This part is the floor on which a vise's slide runs, and it turns on a fixed ring of 128 mm bore and 142 mm outside diameter. Positions are from the swivel axis. The slide's two rails are 7.5 mm wide with inner faces 40 mm apart, and need support to 120 mm in front but no further, since work hangs down at 121 mm. Just outside the 55 mm slide stand two 6 mm braces, welded on along the front with 4 mm beads; the body is welded on behind them. The screw's nut has a 21.8 mm spigot, 7 mm long, 44 mm in front, which pushes forward with 12.7 kN, and an M8 bolt 16 mm in front. Two M10 lock screws pass through 54 mm to either side. The rails press down with 8.2 kN at the front edge. The yearly need is 5,000; mass should be kept low.

A flat floor with a few holes is a plate job: S355, laser cut from 10 mm and faced to 9 mm, with 0.5 mm taken off each side. The top is faced for the rails. The sole is faced and the spigot's seat bored after welding, because welding pulls the plate.

The outline is a 142 mm disc, matching the ring it turns on, with a shelf reaching 120 mm forward. The shelf is 78 mm wide, which leaves about 5 mm outside each brace for its 4 mm weld bead.

The spigot hole is 22 mm, for 0.2 mm of play. Over 7 mm of spigot the pull bears at 12,700 / (21.8 x 7) = 83 MPa, low for this steel. The lock screws get 11 mm holes and the M8 bolt 10 mm, so that the nut can line itself up.

Two windows, 38 mm wide, lie between the rails' tracks. They remove about 0.19 kg where nothing runs.

CAD program (CadQuery, mm):

```python
"""Foot."""

import cadquery as cq

FOOT_D, FOOT_T, FOOT_CHAMFER = 142, 9, 0.7
SHELF_X, SHELF_W = -120, 78  # the shelf carries the slide as far as the fixed jaw reaches
WINDOWS, WINDOW_W, WINDOW_R = ((-110, -80), (12, 56)), 38, 10  # between the rails' tracks
LOCK_HOLE = 11
LOCK_Y = 54
NUT_X = -68
SPIGOT_AT = 24
SPIGOT_HOLE = 22
NUT_BOLT_AT = 52
NUT_BOLT_HOLE = 10

shelf = cq.Workplane("XY").center(SHELF_X / 2, 0).rect(-SHELF_X, SHELF_W).extrude(FOOT_T)

foot = cq.Workplane("XY").circle(FOOT_D / 2).extrude(FOOT_T).union(shelf)
# where the shelf meets the disc
foot = foot.edges("|Z").filter(lambda e: SHELF_X + 1 < e.Center().x < 0).fillet(12)
foot = foot.edges("|Z and <X").fillet(6)
foot = foot.faces(">Z").edges().chamfer(FOOT_CHAMFER)

foot = (
    foot.faces(">Z")
    .workplane(origin=(0, 0, 0))
    .pushPoints([(0, -LOCK_Y), (0, LOCK_Y)])
    .hole(LOCK_HOLE)
)
for at, d in ((SPIGOT_AT, SPIGOT_HOLE), (NUT_BOLT_AT, NUT_BOLT_HOLE)):
    foot = foot.faces(">Z").workplane(origin=(NUT_X + at, 0, 0)).hole(d)

for front, rear in WINDOWS:
    window = (
        cq.Workplane("XY")
        .center((front + rear) / 2, 0)
        .rect(rear - front, WINDOW_W)
        .extrude(FOOT_T)
        .edges("|Z")
        .fillet(WINDOW_R)
    )
    foot = foot.cut(window)

result = foot
```
